At the lower end of a coolant header, one fitting joins the tube to a clamped foot and also lets a technician read the pressure. Heights are from its gasket face.

- Tube: 29 mm outside, 26 mm inside, butt welded.
- Mating flange: 25 mm across. Rims meet outside 23.4 mm and must hold the gasket faces 0.8 mm apart.
- Gasket: beads on a 20.2 mm circle, needing a groove 0.8 mm deep and 1 mm in radius.
- Clamp: bears on a 20° back that starts 2.85 mm up at the rim. It is 33 mm across and reaches 4.85 mm up.
- Gauge plug: M5, 6.7 mm long under its seat, with a 3.8 x 1 mm O-ring, a 7 mm neck and an 8.5 mm head.
- A 12 mm brush must pass.
- Coolant with glycol, 18 bar proof.
- 500 a year.

An M5 thread has a pitch of 0.8 mm, so the tube's 1.5 mm wall would hold fewer than two turns. The port therefore goes into this fitting, where a 16 mm bore inside a 29 mm body leaves 5.9 mm of metal under the spot face.

The port's axis is 9.8 mm above the gasket face. Its 8 mm spot face then starts just above the flange's neck, and the plug's head clears the clamp by 0.7 mm. This sets the length at 15 mm: a short funnel widens the bore to the tube's 26 mm, and it begins just beyond the port.

The rim stands 0.4 mm proud of the gasket face. Two such rims meeting give the 0.8 mm gap, whatever the clamp's nut does.

It is turned from 316, which suits the coolant and the weld. The gasket face and bevel are cut in one chucking, so that the clamp pulls the faces square. The port is spot-faced, drilled and tapped only after the tube is welded on: its spot face ends 1.2 mm from that weld, whose bead and heat could spoil a finished O-ring seat.

CAD program (CadQuery, mm):

```python
"""Gauge ferrule."""

from math import radians, tan
import cadquery as cq

TUBE_D = 29
TUBE_WALL = 1.5
TUBE_R = TUBE_D / 2
EDGE = 0.3
GLAND_L, GLAND_DEPTH = 1.4, 0.8
FLANGE_D, FLANGE_RIM, FLANGE_BEVEL, FLANGE_NECK, FLANGE_L, FLANGE_BORE, FLANGE_GAP = 25, 2.85, 20, 20, 5.6, 16, 0.8
STOP_D, BEAD_CIRCLE, GROOVE_R, GROOVE_DEPTH = 23.4, 20.2, 1, 0.8
GAUGE_FERRULE_L, FUNNEL_L = 15, 2.2
GAUGE_Z = 9.8  # raised to clear the clamp
SPOT_D = 8
SPOT_DEPTH = 0.6
GAUGE_THREAD = 5
GAUGE_RELIEF = 3.9
GAUGE_FACE = TUBE_R - SPOT_DEPTH


def slope(angle):
    return tan(radians(angle))


def flange_back(d):
    return FLANGE_RIM + (FLANGE_D - d) / 2 * slope(FLANGE_BEVEL)


def funnel(length):
    return [(TUBE_D - 2 * TUBE_WALL, length), (FLANGE_BORE, length - FUNNEL_L)]


FLANGE_STOP = [(STOP_D, 0), (STOP_D, -FLANGE_GAP / 2)]
FLANGE = [(FLANGE_D, -FLANGE_GAP / 2), (FLANGE_D, FLANGE_RIM), (FLANGE_NECK, flange_back(FLANGE_NECK)), (FLANGE_NECK, FLANGE_L)]


def small_port(*bottom):
    """The room of an M5 port with its spot face and O-ring seat."""
    gland = GAUGE_RELIEF + 2 * GLAND_DEPTH
    outline = [(0, TUBE_WALL), (SPOT_D, TUBE_WALL), (SPOT_D, 0), (gland + 2 * EDGE, 0), (gland, -EDGE), (gland, -GLAND_L),
               (GAUGE_THREAD, -GLAND_L), *bottom, (0, bottom[-1][1])]
    return (
        cq.Workplane("XZ", origin=(GAUGE_FACE, 0, GAUGE_Z))
        .polyline([(x, d / 2) for d, x in outline])
        .close()
        .revolve(360, (0, 0, 0), (1, 0, 0))
    )


def make_ferrule(length):
    outline = [*FLANGE_STOP, *FLANGE, (TUBE_D, FLANGE_L), (TUBE_D, length), *funnel(length), (FLANGE_BORE, 0)]
    body = (
        cq.Workplane("XZ")
        .polyline([(d / 2, z) for d, z in outline])
        .close()
        .revolve(360, (0, 0, 0), (0, 1, 0))
    )
    bead_groove = (
        cq.Workplane("XZ")
        .moveTo(BEAD_CIRCLE / 2, GROOVE_DEPTH - GROOVE_R)
        .circle(GROOVE_R)
        .revolve(360, (0, 0, 0), (0, 1, 0))
    )
    return body.cut(bead_groove)


result = make_ferrule(GAUGE_FERRULE_L).cut(small_port((GAUGE_THREAD, -GAUGE_FACE)))
```
